This standing core of a hub motor bolts to the chassis, carries the rest and leads the driver's heat away. In mm from the wheel face, it holds a wound core of 30 bore with a 3 × 1.2 key (7.5 to 25.7, its coils up to 28.5 within 25 of the axis), a sliding 22 × 7 bearing (from 7.5) with a 1.2 high spring behind, an 18 encoder board (20.5 to 21.5, two M2 on 12.8), a ring-shaped driver board (from 31.3, bore 33, three M2 on 44.4), a sliding bearing of 30 bore (36.5 to 40.5) and a 15.9 × 4.5 cable seal (from 42.5), and ends at 57 in a chassis socket for a 26 round with three flats 11.5 from the axis and three M3 on 21 between them. Plugs 11 and 5 wide pass out to the driver, the lead leaves sideways at the chassis, loads are 250 N across the wheel face and 4.5 N m, and 20,000 are needed yearly.

One piece must align two bearings and a core, and conduct heat, so I die cast it in A380 and turn all three seats in one chucking: 29.95 mm for the core, 29.975 and 22.025 mm for the sliding rings. A 32 mm shoulder between the outer seats stops both core and bearing.

A flange 50 mm across and 2 mm thick takes the driver's heat. Three lands 0.5 mm high set the gap for a thermal pad. The encoder board screws to a 3.4 mm web.

Two side cores leave the cable windows, 11.8 and 6.2 mm wide, which widen outward by 1 degree. The keyway opens toward the foot so that it draws.

At the chassis, 250 × 57 = 14.3 N m bends a ring of 26 and 16 mm. Flats, notch and threads leave over half of its stiffness, so stress stays below 19 MPa. The neck is a little over 9 mm thick round the cable way, which is heavy for a casting, and porosity there needs checking.

The part in build123d (millimetres):

```python
"""Base."""

import math
from build123d import *

LEAD_IN = 0.4  # chamfer at seats and bores
GLUE = 0.05  # play of a bonded seat
DRAFT = 2  # degrees, on faces that stay as cast
INNER_BEARING = (8, 22, 7, 4, 7)  # ISO 15 size 608-2RS, clearance C3
COVER_BEARING = (30, 37, 4, 1.6, 26)  # ISO 15 size 6706-2RS, clearance C3
INNER_BEARING_Z, COVER_BEARING_Z = 7.5, 36.5
BEARING_SLIDE = 0.025  # play of the two standing rings, which are greased and slide; 60 K of warming takes 0.019 of it under the 6706
END_FLOAT = 0.25  # thrust toward the chassis moves the drum so far, until the 608's outer ring meets its shoulder
WAVE_H = 1.2
WAVE_ROOM_D = 20.6
CLIP_Z = INNER_BEARING_Z + INNER_BEARING[2]
SHEETS, SHEET_T = 52, 0.35
STACK = SHEETS * SHEET_T
CORE_Z = 7.5
CORE_TOP_Z = CORE_Z + STACK
CORE_BORE = 30
KEY_W, KEY_H = 3, 1.2
FIRST_TOOTH = 330
BOSS_D, BOSS_H, BOSS_TOP_Z = 26, 14, 57
BOSS_EDGE = 0.3
FLAT_R = 11.5
FLAT_ANGLES = (30, 150, 270)
MOUNT_PCD, MOUNT_THREAD = 21, 3
MOUNT_DEPTH, MOUNT_DRILLED = 7, 8.5
MOUNT_ANGLES = (90, 210, 330)
RECESS_D, RECESS_H = 16, 10
NOTCH_W, NOTCH_H, NOTCH_ANGLE = 7, 9, 270
BASE_FOOT_Z = 7.3
STOP_Z = CLIP_Z + END_FLOAT
WAVE_SEAT_Z = CLIP_Z + WAVE_H
ENCODER_ROOM_D = 18.4
WEB_Z, WEB_T, WEB_HOLE = 21.5, 3.4, 8.4  # carries the encoder board
PASSAGE_D, PASSAGE_DRAFT = 14, 1  # cable way under the seal
SHOULDER_D = 32  # stops the core and the cover bearing
FLANGE_D, FLANGE_Z, FLANGE_T = 50, 28.8, 2  # takes the driver's heat
FLANGE_EDGE = 0.8  # clears the coils' third layer
LAND_D, LAND_H = 5, 0.5
SEAT_TOP_Z = 40.7
KEYWAY_PLAY, KEYWAY_DRAFT = 0.25, 1
WINDOW_H, WINDOW_R, WINDOW_Z, WINDOW_FROM, WINDOW_DRAFT = 3.4, 0.8, 33.9, 3, 1
LEAD_ANGLE, LINK_ANGLE, LINK_ACROSS = NOTCH_ANGLE, 180, -1
WINDOWS = ((LEAD_ANGLE, 0, 11.8), (LINK_ANGLE, LINK_ACROSS, 6.2))  # angle, offset and width; lead and link pass with their plugs on
PITCHES = {2: 0.4, 3: 0.5}  # ISO metric coarse
BLEND = 0.5
SEAL_T = 4.5
SEAL_SEAT_D = 14.6
SEAL_CONE, SEAL_GROOVE_D, SEAL_GROOVE_W = 1.4, 15.8, 2
SEAL_Z = BOSS_TOP_Z - RECESS_H - SEAL_T
SEAL_EDGE = 0.8
SEAL_SEAT_Z = SEAL_Z + SEAL_T - SEAL_EDGE
SCREW_D = 2
DRIVER_Z = FLANGE_Z + FLANGE_T + LAND_H
DRIVER_PCD, DRIVER_ANGLES = 44.4, (0, 120, 240)
ENCODER_PCD, ENCODER_ANGLES = 12.8, (0, 180)
UP = (Align.CENTER, Align.CENTER, Align.MIN)
DOWN = (Align.CENTER, Align.CENTER, Align.MAX)


def polar(radius, angle, across=0):
    """x and y of a point on the ray at that angle, or so far to its left."""
    c, s = math.cos(math.radians(angle)), math.sin(math.radians(angle))
    return radius * c - across * s, radius * s + across * c


def on_circle(pcd, angles, z=0):
    return [(*polar(pcd / 2, angle), z) for angle in angles]


def lean(height, degrees=DRAFT):
    return height * math.tan(math.radians(degrees))


def half_section(*corners):
    """A face to revolve about Z, from corners (diameter, z) or (diameter, z, blend radius)."""
    with BuildSketch(Plane.XZ) as section:
        Polygon(*[(d / 2, z) for d, z, *_ in corners], align=None)
        for d, z, blend in (corner for corner in corners if len(corner) == 3):
            fillet(section.vertices().sort_by_distance((d / 2, z, 0))[0], blend)
    return section.sketch


def cable_window(angle, across, width):
    """The room that a side core leaves in the base's wall, widening outward."""
    with BuildPart() as window:
        with BuildSketch(Plane((*polar(WINDOW_FROM, angle, across), WINDOW_Z), x_dir=(0, 0, 1), z_dir=(*polar(1, angle), 0))):
            RectangleRounded(WINDOW_H, width, WINDOW_R)
        extrude(amount=SHOULDER_D / 2 + 1 - WINDOW_FROM, taper=-WINDOW_DRAFT)
    return window.part


def keyway():
    """Cast groove in the core's seat, widening toward the foot."""
    with BuildPart() as groove:
        with BuildSketch(Plane.XY.offset(CORE_TOP_Z).rotated((0, 0, FIRST_TOOTH))):
            with Locations((CORE_BORE / 2 - KEY_H - KEYWAY_PLAY, 0)):
                Rectangle(2 * KEY_W, KEY_W + KEYWAY_PLAY, align=(Align.MIN, Align.CENTER))
        extrude(amount=-CORE_TOP_Z, taper=-KEYWAY_DRAFT)
    return groove.part


tapped = True

core_seat, bearing_seat = CORE_BORE - GLUE, COVER_BEARING[0] - BEARING_SLIDE
bore, deck = INNER_BEARING[1] + BEARING_SLIDE, FLANGE_Z + FLANGE_T
web_top, edge, groove_top = WEB_Z + WEB_T, BOSS_EDGE, SEAL_Z + SEAL_GROOVE_W
with BuildPart() as base:
    outside = [
        (core_seat - 2 * LEAD_IN, BASE_FOOT_Z), (core_seat, BASE_FOOT_Z + LEAD_IN), (core_seat, CORE_TOP_Z),
        (SHOULDER_D, CORE_TOP_Z), (SHOULDER_D + 2 * lean(FLANGE_Z - CORE_TOP_Z), FLANGE_Z, 1),
        (FLANGE_D - 2 * FLANGE_EDGE, FLANGE_Z), (FLANGE_D, FLANGE_Z + FLANGE_EDGE), (FLANGE_D, deck),
        (SHOULDER_D + 2 * lean(COVER_BEARING_Z - deck), deck, BLEND), (SHOULDER_D, COVER_BEARING_Z), (bearing_seat, COVER_BEARING_Z),
        (bearing_seat, SEAT_TOP_Z - LEAD_IN), (bearing_seat - 2 * LEAD_IN, SEAT_TOP_Z), (BOSS_D, SEAT_TOP_Z),
        (BOSS_D, BOSS_TOP_Z - edge), (BOSS_D - 2 * edge, BOSS_TOP_Z)]
    inside = [
        (RECESS_D + 2 * edge, BOSS_TOP_Z), (RECESS_D, BOSS_TOP_Z - edge), (RECESS_D, SEAL_SEAT_Z + SEAL_CONE),
        (SEAL_SEAT_D, SEAL_SEAT_Z), (SEAL_SEAT_D, groove_top), (SEAL_GROOVE_D, groove_top), (SEAL_GROOVE_D, SEAL_Z), (PASSAGE_D, SEAL_Z),
        (PASSAGE_D - 2 * lean(SEAL_Z - web_top, PASSAGE_DRAFT), web_top, 1), (WEB_HOLE + 2 * lean(WEB_T, 5), web_top),
        (WEB_HOLE, WEB_Z), (ENCODER_ROOM_D, WEB_Z), (ENCODER_ROOM_D + 2 * lean(WEB_Z - WAVE_SEAT_Z, 3), WAVE_SEAT_Z),
        (WAVE_ROOM_D, WAVE_SEAT_Z), (WAVE_ROOM_D, STOP_Z), (bore, STOP_Z), (bore, BASE_FOOT_Z + LEAD_IN), (bore + 2 * LEAD_IN, BASE_FOOT_Z)]
    revolve(half_section(*outside, *inside), Axis.Z)
    with BuildSketch(Plane.XY.offset(BOSS_TOP_Z)):
        with PolarLocations(FLAT_R, len(FLAT_ANGLES), FLAT_ANGLES[0]):
            Rectangle(BOSS_D / 2, BOSS_D, align=(Align.MIN, Align.CENTER))
    extrude(amount=-BOSS_H, mode=Mode.SUBTRACT)
    with BuildSketch(Plane.XY.offset(BOSS_TOP_Z)):
        Rectangle(BOSS_D, NOTCH_W, rotation=NOTCH_ANGLE, align=(Align.MIN, Align.CENTER))
    extrude(amount=-NOTCH_H, mode=Mode.SUBTRACT)
    with Locations(on_circle(DRIVER_PCD, DRIVER_ANGLES, DRIVER_Z)):
        Cylinder(LAND_D / 2, LAND_H, align=DOWN)
    add([*[cable_window(*window) for window in WINDOWS], keyway()], mode=Mode.SUBTRACT)
    if tapped:
        with Locations(on_circle(MOUNT_PCD, MOUNT_ANGLES, BOSS_TOP_Z)):
            Cylinder(MOUNT_THREAD / 2, MOUNT_DEPTH, align=DOWN, mode=Mode.SUBTRACT)
            Cylinder((MOUNT_THREAD - PITCHES[MOUNT_THREAD]) / 2, MOUNT_DRILLED, align=DOWN, mode=Mode.SUBTRACT)
        with Locations(on_circle(DRIVER_PCD, DRIVER_ANGLES, DRIVER_Z)):
            Cylinder(SCREW_D / 2, LAND_H + FLANGE_T, align=DOWN, mode=Mode.SUBTRACT)
        with Locations(on_circle(ENCODER_PCD, ENCODER_ANGLES, WEB_Z)):
            Cylinder(SCREW_D / 2, WEB_T + 1, align=UP, mode=Mode.SUBTRACT)

result = base.part
```
